Behind a cleaning robot's bumper, a small lever on each side pushes the bumper forward and reports a knock. The datum is the pivot axis at the seat; x is forward, y outboard on the left side.

- Pivot: a fixed plastic post, 5.3 mm across at its tip and 5.4 at its root, 3.3 mm tall, closed by a 7 mm screw flange.
- Bumper: a round tube about 9 mm across, its rear side at x = 4 at rest, presses rearward at y = 24, and travels 4 mm.
- Spring: hooks on at y = -11, 6 mm above the seat, and pulls rearward with 2.4 N, nearly 3 N at full travel.
- Light gate: centred at y = -22, with a slot 4.5 mm wide running fore and aft, from 1 to 8 mm below the seat. The beam crosses at x = 0, 4.5 mm down. It must be blocked at rest and clear before full travel.
- With the bumper off, a fixed stop at y = 12, x = 3.05 must catch the lever within about 2 degrees.
- No grease; household dust.
- 200,000 a year, ideally one part for both sides.

This is a dry pivot with light loads, so I injection mould it in acetal, which slides on the plastic post without grease. The lever is a flat bar 3 mm thick. Its 5.6 mm bore clears the post, and 0.3 mm of end play remains under the flange.

The nose is 8 mm round, so it keeps a smooth face against the tube as the angle changes, and slides along it by only 0.3 mm. It presses with 2.4 x 11 / 24 = 1.1 N. The arm is 5.2 mm wide, which leaves 0.45 mm to the stop, or 2 degrees of swing.

The flag is 4 mm long, 1.6 mm thick and hangs 6.5 mm down, with 1.45 mm free on each side in the slot. At full travel it moves 3.6 mm, and it uncovers the beam after 2 mm. Natural acetal this thin lets some infrared through, and the gate could then read clear at rest, so I mould the lever in black acetal. The colour must be carbon black, because some black dyes let infrared through too. A 3 mm peg on top takes the spring.

Everything is symmetrical about the long axis, so the same moulding, turned round, serves the other side.

CAD program (build123d, mm):

```python
"""Paddle."""

from functools import cache
from math import radians, tan
from build123d import *

DRAFT = 0.6
NOSE_ARM = 24
FLAG_ARM = 22
SPRING_ARM = 11
PADDLE_TIP = 8
PADDLE_T = 3
HOOK_PEG = 3
PADDLE_W = 5.2


def grow(height, draft=DRAFT):
    """What a drafted face gains over that height."""
    return abs(height) * tan(radians(draft))


def polygon(*corners):
    """A flat outline; a third number rounds that corner."""
    with BuildSketch(mode=Mode.PRIVATE) as sketch:
        Polygon(*[c[:2] for c in corners], align=None)
        for corner in (c for c in corners if len(c) > 2):
            fillet(sketch.vertices().sort_by_distance((*corner[:2], 0))[0], corner[2])
    return sketch.face()


def rect(x0, x1, y0, y1, r=0):
    return polygon(*[(x, y, r) if r else (x, y) for x, y in ((x0, y0), (x1, y0), (x1, y1), (x0, y1))])


def centred(w, h, r=0, at=(0, 0)):
    return rect(at[0] - w / 2, at[0] + w / 2, at[1] - h / 2, at[1] + h / 2, r)


def disc(r, at=(0, 0)):
    return Face(Wire.make_circle(r, Plane((*at, 0))))


def merged(first, plus=(), minus=(), within=()):
    """One outline from several."""
    with BuildSketch(mode=Mode.PRIVATE) as sketch:
        add(first)
        for faces, mode in ((plus, Mode.ADD), (within, Mode.INTERSECT), (minus, Mode.SUBTRACT)):
            for face in faces:
                add(face, mode=mode)
    return sketch.faces().sort_by(SortBy.AREA)[-1]


def prism(sketch, z0, z1, draft=DRAFT):
    """The sketch at z0, drawn up or down to z1 and narrowing on the way."""
    face, way = sketch if sketch.normal_at().Z > 0 else -sketch, (0, 0, abs(z1 - z0))
    solid = Solid.extrude_taper(face, way, draft) if draft else Solid.extrude(face, way)
    return Pos(0, 0, z0) * (solid if (solid.center().Z > 0) == (z1 > z0) else solid.mirror(Plane.XY))


def pin(at, d, z0, z1, draft=0):
    """A round that is d across at z1 and widens toward z0 by its draft."""
    base = Plane((*at, z0), x_dir=(1, 0, 0), z_dir=(0, 0, z1 - z0))
    if not draft:
        return Solid.make_cylinder(d / 2, abs(z1 - z0), base)
    return Solid.make_cone(d / 2 + grow(z1 - z0, draft), d / 2, abs(z1 - z0), base)


def turned(*points, at=(0, 0)):
    """A section of (radius, height) points, turned about Z."""
    return Pos(*at) * Solid.revolve(Plane.XZ * polygon(*points), 360, Axis.Z)


def cut(*solids):
    add(list(solids), mode=Mode.SUBTRACT)


def bore(at, d, mouth, end, lead=0.3):
    """A hole with a lead-in chamfer at its mouth."""
    way = 1 if end > mouth else -1
    return turned((0, mouth), (d / 2 + lead, mouth), (d / 2, mouth + way * lead), (d / 2, end), (0, end), at=at)


@cache
def make_paddle():
    with BuildPart() as paddle:
        add(prism(merged(disc(5), plus=[disc(PADDLE_TIP / 2, (0, NOSE_ARM)), rect(-PADDLE_W / 2, PADDLE_W / 2, -FLAG_ARM - 2, NOSE_ARM)]), 0, PADDLE_T, 0))
        # The flag stops the gate's infrared only in acetal that is coloured with carbon black
        add([prism(centred(4, 1.6, at=(0, -FLAG_ARM)), 0, -6.5), pin((0, -SPRING_ARM), HOOK_PEG, PADDLE_T, 9.5, DRAFT)])
        cut(bore((0, 0), 5.6, 0, PADDLE_T))
    return paddle.part


result = make_paddle()
```
